Seat for the quartz crystal of a film thickness monitor, on a water-cooled block in vacuum. Heights are from the block's top face.

- Block: has an M8 × 0.75 thread, 5 mm deep, open below. Heat and earth current pass into its top face.
- Crystal: 14 mm across, 0.3 mm thick, its back at 4.7 mm. It is changed by hand.
- Contact: a sprung plunger with a 13 mm head, 1.2 mm thick, presses on the crystal's back. With the cap off, it lifts the crystal about 0.5 mm; the crystal must not slide off.
- Insulating bush for the plunger: 5.06 mm shank, 7.5 mm long, under a head 9 mm across and 1.2 mm thick. The plunger needs 0.3 mm of travel above that head.
- Cap: thread M18 × 0.5, stop face at 5 mm. A ring groove in it, 13.6 to 16.8 mm across, is free up to 5.9 mm.
- 40 a year.

The crystal must lie centred, earthed and cool, and stay put while somebody changes it. I turn the holder from 304, which suits the vacuum and carries fine threads. Block and cap are 304 too, and dry threads of the same stainless steel gall, the more so in vacuum. Both of the holder's threads therefore get a dry film of molybdenum disulphide, while its faces stay bare for heat and current. Both threads are cut in one chucking, so the cap runs true to the block.

The 18 mm body stands 5 mm high, and the cap tightens on its upper face instead of on the quartz. Below, a hollow M8 × 0.75 stud draws the broad underside onto the cooled block.

The seat is 14.2 mm wide, which leaves the crystal 0.1 mm all round. Its floor lies at 2 mm: the bush's head then ends at 3.2 mm, and the plunger's head starts at 3.5 mm, with the 0.3 mm of travel between them. The bush is pressed into a 5 mm bore, an interference of 0.06 mm.

Round the seat a wall 0.9 mm thick rises to 5.8 mm, into the cap's groove. When the cap comes off and the crystal's back rises to about 5.2 mm, the wall still stands 0.6 mm above it.

Two opposite notches, 4 mm wide, cut the wall down to 5 mm, for two reasons. Without them nothing on the holder takes a tool, so it is only finger-tight in the block, and unscrewing the cap can turn it loose as well, which costs the crystal its cooling. A forked key in the notches tightens the holder harder than a hand tightens the cap. And with the cap off, the crystal's front lies 0.3 mm below the wall's rim, with 0.1 mm round it, so tweezers can't grip its edge over a whole wall. In the notches they reach it. The crystal is 14 mm across and can't slide out through a 4 mm notch; under the cap it lies below the notches, where the seat is whole and centres it.

CAD program (CadQuery, mm):

```python
"""Crystal holder."""

import math
import cadquery as cq

RELIEF = {0.5: 1.3, 0.7: 1.3, 0.75: 1.3, 1: 2, 1.5: 3.15}  # pitch: width of the groove in which a thread ends
CRYSTAL_D = 14
HOLDER_NOSE = 5
SEAT_WALL_D = 16
SEAT_TOP = 5.8
HOLDER_THREAD, FINE_STUD, HOLDER_STUD, HOLDER_FLOOR, HOLDER_BORE = (18, 0.5), (8, 0.75), 5, 2, 5
NOTCH_W = 4  # two notches in the wall, for tweezers and for a forked key


def spigot(size, pitch, shoulder, tip):
    """A threaded end, with a relief at its shoulder and a chamfer at its tip."""
    r, lead, way = size / 2, round(0.7 * pitch + 0.01, 1), math.copysign(1, tip - shoulder)
    neck = shoulder + way * RELIEF[pitch]
    points = [
        (0, shoulder),
        (r - lead, shoulder),
        (r - lead, neck),
        (r, neck),
        (r, tip - way * lead),
        (r - lead, tip),
        (0, tip),
    ]
    return cq.Workplane("XZ").polyline(points).close().revolve(360, (0, 0, 0), (0, 1, 0))


holder = (
    cq.Workplane("XY")
    .circle(HOLDER_THREAD[0] / 2)
    .extrude(HOLDER_NOSE)
    .edges("%CIRCLE")
    .chamfer(0.4)
    .union(spigot(*FINE_STUD, 0, -HOLDER_STUD))
)

holder = (
    holder.faces(">Z")
    .workplane(origin=(0, 0, 0))
    .circle(SEAT_WALL_D / 2)
    .extrude(SEAT_TOP - HOLDER_NOSE)
    .faces(">Z")
    .workplane(origin=(0, 0, 0))
    .cboreHole(HOLDER_BORE, CRYSTAL_D + 0.2, SEAT_TOP - HOLDER_FLOOR)  # crystal seat 14.2
    .faces(">Z")
    .workplane(origin=(0, 0, 0))
    .rect(SEAT_WALL_D + 1, NOTCH_W)
    .cutBlind(HOLDER_NOSE - SEAT_TOP)  # both notches, down to the body's upper face
)

result = holder
```
